- A deck on top of a robot's forearm for its air valves and terminal box.
- Datum: the elbow axis (x 0) and the forearm's middle plane (y 0); x runs along the arm.
- Forearm: two raised pads with M8 threads, 15 mm deep, at x −180 and 130, y −46 and 30.
- Valve terminal, 2.2 kg: its base covers x −196 to 184, y −66 to 22, and must lie flat. M6 screws at x ±160, y 12.
- Shelf for a valve and a box, about 5.5 kg loaded: its foot covers x ±200, y 44 to 78. M6 screws at x −170, 0 and 170, y 68.
- Everything is fitted from above, and the arm moves fast.
- Weld dust, spatter.
- 400 a year.

Both units need one flat deck over pads 310 mm apart. A plate of 12.7 mm 6061-T6, 400 × 156 mm, covers both footprints and weighs 2.1 kg. It is laser-cut, counterbored on the mill, tapped in a jig and anodised.

Two of the four M8 screws end up under the valve terminal. All four heads are therefore sunk in counterbores 8.7 mm deep, which leaves 4 mm of plate under them, and the terminal lies flat. That fixes the order: plate first, then terminal and shelf.

The thickness also gives the five M6 threads two diameters of depth, so nothing has to be held from below, where the arm's casting is in the way.

The model, in FreeCAD:

```python
"""Service plate."""

import FreeCAD as App
import Part
from FreeCAD import Vector

CLEAR = {3: 3.4, 4: 4.5, 5: 5.5, 6: 6.6, 8: 9, 10: 11, 12: 13.5, 16: 17.5, 20: 22}


def grid(xs, ys):
    return [(x, y) for x in xs for y in ys]


SERVICE_Z, SERVICE_BOSSES = 252, (-180, 130)
SERVICE_PLATE = (400, 156, 12.7)
DECK_Z = SERVICE_Z + SERVICE_PLATE[2]
SERVICE_BOLTS = grid(SERVICE_BOSSES, (-46, 30))
SERVICE_SINK = (14, 8.7)  # diameter and depth of a counterbore
ISLAND_TAPS = grid((-160, 160), (12,))
SHELF_TAPS = grid((-170, 0, 170), (68,))
TAP = 6


def drilled(at, d, depth):
    """Round cutters that go down from the top of the plate."""
    return [Part.makeCylinder(d / 2, depth, Vector(x, y, DECK_Z), Vector(0, 0, -1)) for x, y in at]


length, width, thickness = SERVICE_PLATE
plate = Part.makeBox(length, width, thickness, Vector(-length / 2, -width / 2, SERVICE_Z))
plate = plate.cut(drilled(SERVICE_BOLTS, CLEAR[8], thickness))
plate = plate.cut(drilled(SERVICE_BOLTS, *SERVICE_SINK))
plate = plate.cut(drilled(ISLAND_TAPS + SHELF_TAPS, TAP, thickness))

result = plate
Part.show(result)
```
